This is the main case of a solar lamp. Datum: middle of its top seam; x across, y rearward, z up; mm.

- Top: a 200 x 146 frame, on ST2.2 screws at (±25, ±67.8), (±75, ±67.8), (±93.5, -21), (±93.5, 26). A 180 x 130 solar laminate, underside at z -1.5, closes the case on a 2 mm rubber ring, 176 x 126 along its middle.
- Sides: M5 pivots at y 8.8, z -9.5; hubs with 30 face teeth, 0.6 high, roots at x ±102.
- Front: a head on M3 screws at y -62.4, z -15.8, with 2 mm friction rings on faces at x ±86.1. It folds under the case and must stop at 135° open.
- Below: a 124 x 46 battery cover centred at y 33, often opened, on M2 screws at (±50, 5.2), (8, 5.2), (±50, 60.8), (0, 60.8). A 4 mm cable from the head enters at (37, 9.7); its elbow on the head's back stands at (-9, -42.9) when folded, and reaches up to z -5.3. The laminate's leads and plug pass into the cover at (37, 33).

Expect 50 N pushes, sun and water jets. 100,000 a year.

Sun and volume point to injection-moulded ASA with walls of about 2 mm. Two slides draw the hinge lugs and toothed bosses sideways; everything else follows the pull.

The underside is flat at z -10.5, so the head can fold against it. A 1.6 mm wide rib with its top at z -3 leaves 1.5 mm for the 2 mm ring: 25% squeeze. Outside the rib lies a gutter with ten drain slots, so the frame's seam needs no seal.

Pivot nuts drop into drained pockets outside the sealed room. The boss teeth have their roots at x 101.3, which lets them bed on their flanks.

The lug faces at x 87.6 squeeze each friction ring to 1.5 mm, with a ramp at the rear for sliding the head in. A bar from lug to lug stops the head beside its pivots.

The cover's screws go into brass inserts in blind bosses, as plastic threads would wear. The cable lies in a tapered groove, which widens under the cover's edge into a pocket for its seal.

The part in FreeCAD (millimetres):

```python
"""Lower shell."""

import FreeCAD as App
import Part
from FreeCAD import Vector
from math import cos, pi, radians, sin, tan

WALL, DRAFT = 2, 1
BODY_W, BODY_D, BODY_R, SHELL_H, SHELL_TAPER, SHELL_ROUND, CHEEK = 200, 146, 13.5, 10.5, 6, 8, 3
FLOOR = WALL - SHELL_H
PANEL_W = 180
PANEL_D = 130
PANEL_Z = -1.5
GASKET_T, SQUEEZE, GASKET_W, SEAL_RIB = 2, 0.5, 4, 1.6  # the rubber ring is silicone, 30 Shore A
GUTTER_X, GUTTER_Y = 93.5, 67.8  # the gutter outside the seal
FRAME_SCREWS = [(sx * x, sy * GUTTER_Y) for x in (25, 75) for sx in (-1, 1) for sy in (-1, 1)] + [(s * GUTTER_X, y) for s in (-1, 1) for y in (-21, 26)]
CLEAR_D = 2.5
LAND_Z = -6.5
SEAT_Z = -8.3
RIB_T, FLOOR_RIB_X, RING_RIB_Z, COVER_BOSS_Z = 1.2, 50, -3.4, -3.6
GATE_LAND_W, GATE_LAND_H = 12, 1.6  # an upright patch of the shell's rear wall, where its gate is cut off flush
WEEP_W, WEEP_D = 5, 2.6
CORNER_WEEPS = [(83, GUTTER_Y), (GUTTER_X, -46)]  # the front pair lies behind the hinge lugs, clear of the stop bar
WEEPS = [(x, s * GUTTER_Y) for x in (-50, 0, 50) for s in (-1, 1)] + [(s * x, y) for x, y in CORNER_WEEPS for s in (-1, 1)]  # they drain the gutter
CHANNEL_W, CHANNEL_D, CHANNEL_X, CHANNEL_Y, CHANNEL_H = 68, 42, 17, -36, 5.5  # the cable's bow lies here when the head is folded
TRACK_W, TRACK_END, TRACK_TAPER = 4.1, 20, 3  # the groove that grips the cable from there on
CABLE_SEAL_W = 8
CABLE_SEAL_L = 6
HINGE_Y = -62.4
HINGE_Z = -15.8
NECK_X = 86
LUG_D, LUG_X, LUG_END, LUG_FLOOR, LUG_BORE, HINGE_HOLE = 8.4, 87.6, 93.5, 3.4, 5.9, 3.2
RING_D = 10
THRUST_T, RAMP_L, RAMP_H = 1.6, 2.5, 0.7  # the lug's face that the friction ring runs on, with a lead-in at the rear
STOP_RISE = 3.5
STOP_REACH = 5
STOP_T = 1.6
PIVOT_Y = 8.8
PIVOT_Z = -9.5
HUB_D = 18.5
BOSS_X = 101.3
TEETH, TOOTH_H, TOOTH_L, TOOTH_ROOT, TOOTH_TIP = 30, 0.6, 3, 0.9, 0.2  # root and tip as parts of the pitch
STUD_HOLE = 5.5
NUT_X = 97.4
NUT_AF = 8
NUT_T = 4.7
NUT_WEEP_X = 91
NUT_HOUSING_Z = PIVOT_Z - 7
BRACKET_LEAN = 16.5
COVER_W = 124
COVER_D = 46
COVER_R = 7
COVER_Y = 33
GROOVE_OUT = 0.3
COVER_KEY = 8  # one screw stands aside, so that the cover fits one way only
COVER_SCREWS = [(x, s * 27.8) for s, middle in ((-1, COVER_KEY), (1, 0)) for x in (-FLOOR_RIB_X, middle, FLOOR_RIB_X)]
INSERT_D, INSERT_L = 3, 4  # brass heat-set inserts in the shell take its M2 screws
CABLE_SEAL_Y = COVER_Y - COVER_D / 2 - GROOVE_OUT
CONTROL_X = 37
X_DIR = Vector(1, 0, 0)


def block(width, depth, height, x, y, z):
    """A box centred on x and y that stands on z."""
    return Part.makeBox(width, depth, height, Vector(x - width / 2, y - depth / 2, z))


def rounded(width, depth, radius, inset=0):
    """The corners of a rounded rectangle: centre, radius and the angle at which each arc starts."""
    x, y = width / 2 - radius, depth / 2 - radius
    return [(sx * x, sy * y, radius - inset, angle) for sx, sy, angle in ((1, 1, 0), (-1, 1, 90), (-1, -1, 180), (1, -1, 270))]


def drafted(corners, start, end, taper=DRAFT):
    """The outline drawn from one height to another, narrowing as it goes; a negative radius makes a hollow corner."""
    inset = abs(end - start) * tan(radians(taper))
    slants, faces = [], []
    for x, y, radius, angle in corners:
        centre = Vector(x, y, 0)
        turn = 1 if radius > 0 else -1
        for a in (angle, angle + 90 * turn):
            out = Vector(cos(radians(a)), sin(radians(a)), 0)
            slants.append((centre + out * radius + Vector(0, 0, start), centre + out * (radius - inset) + Vector(0, 0, end)))
        faces.append(Part.makeLine(*slants[-2]).revolve(centre, Vector(0, 0, turn), 90))
    for i in range(1, len(slants), 2):
        (a, b), (c, d) = slants[i], slants[(i + 1) % len(slants)]
        faces.append(Part.Face(Part.makePolygon([a, b, d, c, a])))
    for z in (start, end):
        rim = [edge for face in faces for edge in face.Edges if all(abs(v.Z - z) < 1e-6 for v in edge.Vertexes)]
        faces.append(Part.Face(Part.Wire(Part.sortEdges(rim)[0])))
    return Part.Solid(Part.Shell(faces))


def bosses(places, diameter, start, end):
    """Posts or cored holes that narrow by half a degree toward their end."""
    height = end - start
    tip = diameter / 2 - height * tan(radians(DRAFT / 2))
    return [Part.makeCone(diameter / 2, tip, height, Vector(x, y, start)) for x, y in places]


def tooth_ring():
    """Face teeth that widen with the radius, so that two rings bed on their flanks."""
    ends = []
    for radius in (HUB_D / 2 - 0.1 - TOOTH_L, HUB_D / 2 - 0.1):
        root, tip = (part * pi * radius / TEETH for part in (TOOTH_ROOT, TOOTH_TIP))
        corners = [(-root, 0), (root, 0), (tip, TOOTH_H), (-tip, TOOTH_H), (-root, 0)]
        ends.append(Part.makePolygon([Vector(z, y, -radius) for y, z in corners]))
    tooth = Part.makeLoft(ends, True, True)
    teeth = []
    for i in range(TEETH):
        turned = tooth.rotated(Vector(0, 0, 0), X_DIR, BRACKET_LEAN + 180 / TEETH + i * 360 / TEETH)
        teeth.append(turned.translated(Vector(BOSS_X, PIVOT_Y, PIVOT_Z)))
    return Part.makeCompound(teeth)


def seal_line(grow):
    """The middle of the shell's seal rib, moved outward."""
    return rounded(PANEL_W - GASKET_W, PANEL_D - GASKET_W, 3.2, -grow)


def both_sides(part):
    return [part, Part.makeCompound([part]).mirror(Vector(0, 0, 0), X_DIR)]


def tray(inset=0):
    """The shell's bellied outside, or the room inside it."""
    depth, radius, belly = SHELL_H + CHEEK - inset, BODY_R - inset, SHELL_ROUND - inset
    lean = radians(SHELL_TAPER)
    centre = Vector(radius - (depth - belly) * tan(lean) - belly / cos(lean), 0, belly - depth)
    high, middle, low = (centre + Vector(cos(a), 0, -sin(a)) * belly for a in (lean, (lean + pi / 2) / 2, pi / 2))
    top, rim, foot = Vector(0, 0, 0), Vector(radius, 0, 0), Vector(0, 0, -depth)
    profile = Part.Face(Part.Wire([
        Part.makeLine(top, rim),
        Part.makeLine(rim, high),
        Part.Arc(high, middle, low).toShape(),
        Part.makeLine(low, foot),
        Part.makeLine(foot, top),
    ]))
    core = block(BODY_W - 2 * BODY_R, BODY_D - 2 * BODY_R, depth, 0, 0, -depth)
    edge = []
    for x, y, _, angle in rounded(BODY_W, BODY_D, BODY_R):
        section = profile.rotated(Vector(0, 0, 0), Vector(0, 0, 1), angle).translated(Vector(x, y, 0))
        along = Vector(0, -2 * y, 0) if angle in (0, 180) else Vector(-2 * x, 0, 0)
        edge.append(Part.makeSolid(section.revolve(Vector(x, y, 0), Vector(0, 0, 1), 90)))
        edge.append(Part.makeSolid(section.extrude(along)))
    return core.multiFuse(edge).removeSplitter()


def pivot_boss():
    hub = Part.makeCone(HUB_D / 2 + 0.1, HUB_D / 2, 7, Vector(BOSS_X - 7, PIVOT_Y, PIVOT_Z), X_DIR)
    recess = Part.makeCylinder(HUB_D / 2 - TOOTH_L - 0.3, 1.2, Vector(BOSS_X - 1.2, PIVOT_Y, PIVOT_Z), X_DIR)
    limit = drafted(rounded(20, 30, 1), 0, -20).translated(Vector(NUT_X + 8.5, PIVOT_Y, 0))
    housing = drafted(rounded(12, 12.6, 1), FLOOR - 1, NUT_HOUSING_Z).translated(Vector(NUT_X - 4, PIVOT_Y, 0))  # nut housing
    return hub.cut(recess).common(limit).fuse(housing)


def shell_bores():
    """The right lug's bore and the hole for the pivot's M5 bolt."""
    hinge = Part.makeCylinder(HINGE_HOLE / 2, LUG_FLOOR, Vector(LUG_X, HINGE_Y, HINGE_Z), X_DIR)
    bore = Part.makeCone(LUG_BORE / 2, LUG_BORE / 2 + 0.15, 10, Vector(LUG_X + LUG_FLOOR, HINGE_Y, HINGE_Z), X_DIR)
    stud = Part.makeCone(STUD_HOLE / 2, STUD_HOLE / 2 + 0.06, 5, Vector(NUT_X - 0.2, PIVOT_Y, PIVOT_Z), X_DIR)
    return hinge.multiFuse([bore, stud])


def thrust_face():
    """The plate on the right lug that the friction ring runs on; the ring slides in up its ramp."""
    radius, reach, top = RING_D / 2, RING_D / 2 + RAMP_L, -SHELL_H - HINGE_Z
    diagonal = cos(radians(45))
    a, b, c = Vector(0, -radius, top), Vector(0, -radius, 0), Vector(0, 0, -radius)
    d, e, f = Vector(0, reach - 1.5, -radius), Vector(0, reach, 1.5 - radius), Vector(0, reach, top)
    outline = Part.Wire([
        Part.makeLine(a, b),
        Part.Arc(b, Vector(0, -radius * diagonal, -radius * diagonal), c).toShape(),
        Part.makeLine(c, d),
        Part.Arc(d, Vector(0, reach - 1.5 + 1.5 * diagonal, 1.5 - radius - 1.5 * diagonal), e).toShape(),
        Part.makeLine(e, f),
        Part.makeLine(f, a),
    ])
    plate = Part.Face(outline).extrude(Vector(THRUST_T, 0, 0))
    corners = [(0, radius), (RAMP_H, reach), (0, reach), (0, radius)]
    ramp = Part.Face(Part.makePolygon([Vector(x, y, -RING_D) for x, y in corners])).extrude(Vector(0, 0, 2 * RING_D))
    return plate.cut(ramp).translated(Vector(LUG_X, HINGE_Y, HINGE_Z))


def cable_way(start, end, grow=0):
    """The recess for the cable's bow, the groove from there to the battery cover, and the pocket for the cable's seal."""
    left, right = CHANNEL_X - CHANNEL_W / 2, CHANNEL_X + CHANNEL_W / 2
    front, rear = CHANNEL_Y - CHANNEL_D / 2, CHANNEL_Y + CHANNEL_D / 2
    track_left, track_right = CONTROL_X - TRACK_W / 2, CONTROL_X + TRACK_W / 2
    corner, tip, flare = 6, 1, 5
    way = drafted(
        [
            (right - corner, front + corner, corner + grow, 270),
            (right - corner, rear - corner, corner + grow, 0),
            (track_right + flare, rear + flare, grow - flare, 90),
            (track_right - tip, TRACK_END - tip, tip + grow, 0),
            (track_left + tip, TRACK_END - tip, tip + grow, 90),
            (track_left - flare, rear + flare, grow - flare, 180),
            (left + corner, rear - corner, corner + grow, 90),
            (left + corner, front + corner, corner + grow, 180),
        ],
        start,
        end,
        TRACK_TAPER,
    )
    seal = drafted(rounded(CABLE_SEAL_W, CABLE_SEAL_L + 0.6, 0.5, -grow), start, end, TRACK_TAPER)
    return way.fuse(seal.translated(Vector(CONTROL_X, CABLE_SEAL_Y, 0)))


def cover_ring(width, start, end):
    """A band along the middle of the battery cover's groove."""
    outer = drafted(rounded(COVER_W, COVER_D, COVER_R, -GROOVE_OUT - width / 2), start, end, DRAFT / 2)
    inner = drafted(rounded(COVER_W, COVER_D, COVER_R, -GROOVE_OUT + width / 2), start, end, -DRAFT / 2)
    return outer.cut(inner).translated(Vector(0, COVER_Y, 0))


def drafted_pocket(width, depth, height, x, y):
    """A sharp-cornered pocket that goes down from the rim and narrows by half a degree."""
    inset = height * tan(radians(DRAFT / 2))
    w, d = width / 2, depth / 2
    wedge = Part.makeWedge(-w, 0, -d, inset - d, inset - w, w, height, d, d - inset, w - inset)
    return wedge.rotated(Vector(0, 0, 0), X_DIR, -90).translated(Vector(x, y, 0))


rib_top = PANEL_Z - GASKET_T + SQUEEZE
cover_screws = [(x, y + COVER_Y) for x, y in COVER_SCREWS]

shell = tray().fuse(block(2 * LUG_END - 0.4, LUG_D, LUG_D - 2, 0, HINGE_Y + LUG_D / 2, HINGE_Z))
# The underside is flat where the head folds; two cheeks carry the hinge lugs
underside = [(HINGE_Y + LUG_D / 2 - 0.15, HINGE_Z), (BODY_D, HINGE_Z), (BODY_D, -SHELL_H), (HINGE_Y + 5.5, -SHELL_H)]
underside = Part.makePolygon([Vector(-BODY_W, y, z) for y, z in underside + underside[:1]])
shell = shell.cut(Part.Face(underside).extrude(Vector(2 * BODY_W, 0, 0)))
lug = Part.makeCone(LUG_D / 2, LUG_D / 2 - 0.1, LUG_END - LUG_X, Vector(LUG_X, HINGE_Y, HINGE_Z), X_DIR)
shell = shell.multiFuse(both_sides(lug))
shell = shell.cut(block(2 * LUG_X, BODY_D, LUG_D, 0, 0, -SHELL_H - LUG_D))
# brow over the head's neck
shell = shell.fuse(drafted(rounded(2 * NECK_X, 8, 2.5), 0, -SHELL_H, SHELL_TAPER).translated(Vector(0, 4 - BODY_D / 2, 0)))
shell = shell.fuse(
    drafted(rounded(GATE_LAND_W, WALL, 0.4), 0, -GATE_LAND_H, DRAFT / 2).translated(Vector(0, (BODY_D - WALL) / 2, 0))
)
# stop bar, from lug to lug, so that the head bears beside its pivots
shell = shell.fuse(block(2 * LUG_X, STOP_T, WALL, 0, HINGE_Y - STOP_REACH, HINGE_Z + STOP_RISE))
shell = shell.multiFuse(both_sides(pivot_boss())).multiFuse(both_sides(thrust_face()))

# The inside
land_h = LAND_Z - FLOOR
lands = [block(7.4, 9, land_h, x, y, FLOOR) for x, y in FRAME_SCREWS[:-4]]
lands += [block(10, 7.4, land_h, x, y, FLOOR) for x, y in FRAME_SCREWS[-4:]]
lands += [block(10, 12.6, land_h, s * (NUT_X - 4), PIVOT_Y, FLOOR) for s in (-1, 1)]  # cheeks for the nuts' flats
lands += [block(RIB_T, PANEL_D - GASKET_W, land_h, x, 0, FLOOR) for x in (-FLOOR_RIB_X, 0, FLOOR_RIB_X)]
room = tray(WALL).common(block(BODY_W, BODY_D, SHELL_H, 0, 0, FLOOR))
room = room.cut(drafted(seal_line(SEAL_RIB / 2), rib_top, FLOOR, -DRAFT))
room = room.fuse(drafted(seal_line(-SEAL_RIB / 2), rib_top, FLOOR))
room = room.cut(lands)
room = room.cut(bosses(cover_screws, 2 * INSERT_D + 0.1, FLOOR, COVER_BOSS_Z))
room = room.cut(cover_ring(RIB_T, FLOOR, RING_RIB_Z))  # backs the cover's gasket
room = room.cut(cable_way(FLOOR, CHANNEL_H - SHELL_H + 1.8, WALL))
shell = shell.cut(room)

shell = shell.cut(cable_way(-SHELL_H, CHANNEL_H - SHELL_H))
shell = shell.cut(bosses(cover_screws, INSERT_D, -SHELL_H, INSERT_L + 1.5 - SHELL_H))
shell = shell.cut(bosses(FRAME_SCREWS, 4.7, -SHELL_H - CHEEK, SEAT_Z))
shell = shell.cut([Part.makeCylinder(CLEAR_D / 2, WALL, Vector(x, y, LAND_Z - WALL)) for x, y in FRAME_SCREWS])
weep = drafted(rounded(WEEP_W, WEEP_D, 0.3), -SHELL_H - CHEEK, FLOOR)
shell = shell.cut([weep.translated(Vector(x, y, 0)) for x, y in WEEPS])
shell = shell.cut(bosses([(s * NUT_WEEP_X, PIVOT_Y) for s in (-1, 1)], WALL, NUT_HOUSING_Z, PIVOT_Z))
# the panel's plug passes here
shell = shell.cut(drafted(rounded(16, 16, 3), -SHELL_H, FLOOR).translated(Vector(CONTROL_X, COVER_Y, 0)))

pocket_x = NUT_X - NUT_T / 2 - 0.05
pocket = drafted_pocket(NUT_T + 0.3, NUT_AF + 0.25, 4.8 - PIVOT_Z, pocket_x, PIVOT_Y)
pocket = pocket.fuse(drafted_pocket(5, STUD_HOLE, 4.8 - PIVOT_Z, pocket_x - 3.3, PIVOT_Y))  # room for the bolt's tip
shell = shell.cut(both_sides(pocket)).cut(both_sides(shell_bores()))
shell = shell.removeSplitter()
shell = shell.multiFuse(both_sides(tooth_ring()))

result = shell
Part.show(result)
```
